Head and drive of our handheld rubber extruder are built apart. The neck joins them and backs up the screw's thrust bearing. Stations run back from the barrel's rear face; angles are anticlockwise from behind, 90° up.

- Barrel: 46 mm outside, up to 120 C; three M5 threads at radius 18.5, 30/150/270°.
- Bearing: 28 mm, from -4 to 5. It pushes back with 2.0 kN and needs fresh grease at times.
- The screw's 12 mm shank runs back to a 22 mm coupling, which starts at 15.
- Drive: a plain 52.9 mm collar from 26 to its shoulder at 46.
- The barrel's cover ends at -3.5. A wiring box wraps round at radius 30.2, from 131 to 233°.

The joint to the drive must hold 74 N m: 39 from the side handle (250 N at 155 mm) and 35 from a cold start. It has to come apart for repairs. 1,000 a year.

One piece of 6061-T6 does both jobs: a cap for the bearing in front, a pinch band behind. It is turned; lugs and slits are milled.

- **Bearing seat.** A 4 mm wall takes the 2 kN, and three M5 screws return it to the barrel, 0.67 kN each. A 3 mm deep socket centres the neck on the barrel.
- **Band, 53 mm bore, 2.5 mm wall.** An M6 bolt at 5 kN would give a free band 2π x 5 kN x 0.2 x 26.5 mm = 166 N m. This one is only partly cut free, so I count on half, 83 N m against 74.
- **Slits.** One 4 mm slit runs along the band, and a cross cut 10 mm deep frees it on the lugs' side, so that it can close.
- **Lugs at 0°.** They point away from the wiring box. The bolt sits at radius 33, outside the 58 mm body.
- **Service.** A plugged M4 hole leads grease to the bearing, and a notch in the lip helps to prise the neck off.

CAD program (CadQuery, mm):

```python
"""Clamp neck. Rear cap and pinch band in one: it seats the thrust bearing and grips the drive's collar.

z runs back from the lip's front edge, which is at station -3 of the brief; x points to 0 degrees, y up.
The X_ values count from the nozzle's tip instead.
"""

from math import cos, radians, sin, tan
import cadquery as cq

X_SCREW = 72
X_NECK = 258
PITCH = {3: 0.5, 4: 0.7, 5: 0.8, 10: 1.5}
CLEAR = {3: 3.4, 4: 4.5, 5: 5.5, 6: 6.6}
REAR_D = 46
THRUST_H = 9
THRUST_SEAT = 28.5
NECK_BOLT_R = 18.5
NECK_BOLTS = (30, 150, 270)
SHANK_Z = 180
THRUST_FLANGE_T = 5
X_THRUST = X_SCREW + SHANK_Z + THRUST_FLANGE_T
NECK_D, NECK_L, NECK_LIP, NECK_WALL, NECK_HOLE, NECK_NOTCH = 58, 49, 3, 12, 16, 8
GREASE_Z, GREASE_WAY, GREASE_THREAD = 7.5, 17, 7
COLLAR = 53
COLLAR_LEAD = 1.5
NECK_SLIT, RELIEF_Z, RELIEF_DEEP = 4, 30, 10
LUG_T, LUG_H, LUG_OUT, LUG_EDGE, LUG_ROOT, PINCH_R = 12, 15, 38.5, 3, 3, 33  # long lugs leave the band in plain tension; the bolt takes 6 N m
LUG_Z = NECK_L - LUG_T / 2


def polar(r, angle):
    return r * cos(radians(angle)), r * sin(radians(angle))


def block(x0, x1, y0, y1, z0, z1):
    return cq.Workplane("XY").box(x1 - x0, y1 - y0, z1 - z0, centered=False).translate((x0, y0, z0))


def turned(profile):
    """The half section through (diameter, z) corners, turned about z."""
    return (
        cq.Workplane("XZ")
        .polyline([(d / 2, z) for d, z in profile])
        .close()
        .revolve(360, (0, 0, 0), (0, 1, 0))
    )


def drilled(d, depth, tap, tapped):
    """A blind hole from the origin along z, with the drill's point, and its thread at the major diameter."""
    return turned([(0, 0), (tap, 0), (tap, tapped), (d, tapped), (d, depth), (0, depth + 0.3 * d)])


NECK_FRONT = [(REAR_D + 0.05, 0), (REAR_D + 0.05, NECK_LIP), (THRUST_SEAT, NECK_LIP), (THRUST_SEAT, X_THRUST + THRUST_H - X_NECK), (NECK_HOLE, X_THRUST + THRUST_H - X_NECK)]
NECK_OUTSIDE = [(NECK_D - 1, 0), (NECK_D, 0.5), (NECK_D, NECK_L - LUG_T)]
NECK_BORE = [(COLLAR + 2 * COLLAR_LEAD * tan(radians(20)), NECK_L), (COLLAR, NECK_L - COLLAR_LEAD), (COLLAR, NECK_WALL)]

lugs = (
    cq.Workplane("XY", origin=(0, 0, NECK_L - LUG_T))
    .circle(NECK_D / 2)
    .extrude(LUG_T)
    .union(block(0, LUG_OUT, -LUG_H, LUG_H, NECK_L - LUG_T, NECK_L))
)
lugs = lugs.edges("|Z").edges(">X").fillet(LUG_EDGE)
lugs = lugs.edges("|Z").edges("<X").fillet(LUG_ROOT)

neck = turned([*NECK_OUTSIDE, (NECK_HOLE, NECK_L - LUG_T), *NECK_FRONT[::-1]])
neck = neck.union(lugs)
neck = neck.cut(turned([(0, NECK_L), *NECK_BORE, (0, NECK_WALL)]))

bolt_holes = (
    cq.Workplane("XY")
    .pushPoints([polar(NECK_BOLT_R, a) for a in NECK_BOLTS])
    .circle(CLEAR[5] / 2)
    .extrude(NECK_WALL)
)
neck = neck.cut(bolt_holes)

grease_way = (
    drilled(4 - PITCH[4], GREASE_WAY, 4, GREASE_THREAD)
    .rotate((0, 0, 0), (1, 0, 0), 90)
    .translate((0, NECK_D / 2, GREASE_Z))
)
neck = neck.cut(grease_way)  # grease way to the thrust bearing
neck = neck.cut(block(-NECK_NOTCH / 2, NECK_NOTCH / 2, 0, NECK_D, 0, NECK_LIP))  # to prise the neck off the barrel

pinch_hole = cq.Workplane("XZ").center(PINCH_R, LUG_Z).circle(CLEAR[6] / 2).extrude(LUG_H, both=True)
neck = neck.cut(pinch_hole)
neck = neck.cut(block(0, NECK_D, -NECK_SLIT / 2, NECK_SLIT / 2, RELIEF_Z, NECK_L))
neck = neck.cut(block(NECK_D / 2 - RELIEF_DEEP, NECK_D, -NECK_D, NECK_D, RELIEF_Z - NECK_SLIT, RELIEF_Z))  # lets the band flex

result = neck
```
